Inside a clear plastic ball, an infrared lamp looks down and out while a receiver 29 mm away waits for the reflection, so no light may reach the receiver inside the ball. The lamp is 3 mm across and 5.2 mm long with a 3.8 mm flange at its back; measured forward from that back, its axis meets the ball's outer surface at 7.7 mm, where the surface slopes 39° from square to the axis and has a 4.9 mm hole. Its two legs run straight back for 3 mm before they bend, and a drop of black sealant can be placed behind it; the yearly need is 300,000.

Light must leave at one place only, so the lamp gets an opaque tube from behind its flange to the ball's surface. Black silicone tubing, cut to length, needs no mould. With a 3.6 mm bore it stretches by 6 % over the 3.8 mm flange and holds itself there. At 4.6 mm outside it passes the hole with 0.15 mm to spare all round.

The tube is 9 mm long on its axis. Of that, 1.3 mm stands behind the lamp and forms a cup for the sealant, which closes the back round the legs and stays well short of their bend.

The other 7.7 mm reaches the ball's surface. There the mouth is cut at 39°, in line with the surface, so it is flush all round: a square cut would leave one side short, where light could enter the clear wall, and the other side standing out.

CAD program (OpenSCAD, mm):

```openscad
/*
Emitter sleeve, drawn with its back end at z = 0, which is SHADE_BACK behind the lamp's back; the lamp looks along -z.

+x points outward from the ball's upright axis, so the tube is shorter on that side.
SHADE_MOUTH and the second figure of EMITTER_AT (the lamp's back) are heights from the ball's centre.
*/

$fn = 96;
eps = 0.01;

EMITTER_AT = [-16.4, -12.3];
SHADE_D = 4.6;
SHADE_BORE = 3.6;
SHADE_MOUTH = -20;
SHADE_SLANT = 39;
SHADE_BACK = 1.3;  // the sleeve stands this far behind the lamp, and is filled there, so that light leaves by its mouth alone
SHADE_L = EMITTER_AT[1] + SHADE_BACK - SHADE_MOUTH;

module tube() {
    length = SHADE_L + SHADE_D;
    translate([0, 0, -length])
        difference() {
            cylinder(d = SHADE_D, h = length);
            translate([0, 0, -eps])
                cylinder(d = SHADE_BORE, h = length + 2 * eps);
        }
}

// everything below the slanted mouth
module below_mouth() {
    rise = SHADE_D * tan(SHADE_SLANT);
    bottom = -SHADE_L - 2 * SHADE_D;
    rotate([90, 0, 0])
        linear_extrude(2 * SHADE_D, center = true)
            polygon([
                [-SHADE_D, bottom],
                [SHADE_D, bottom],
                [SHADE_D, -SHADE_L + rise],
                [-SHADE_D, -SHADE_L - rise]
            ]);
}

difference() {
    tube();
    below_mouth();
}
```
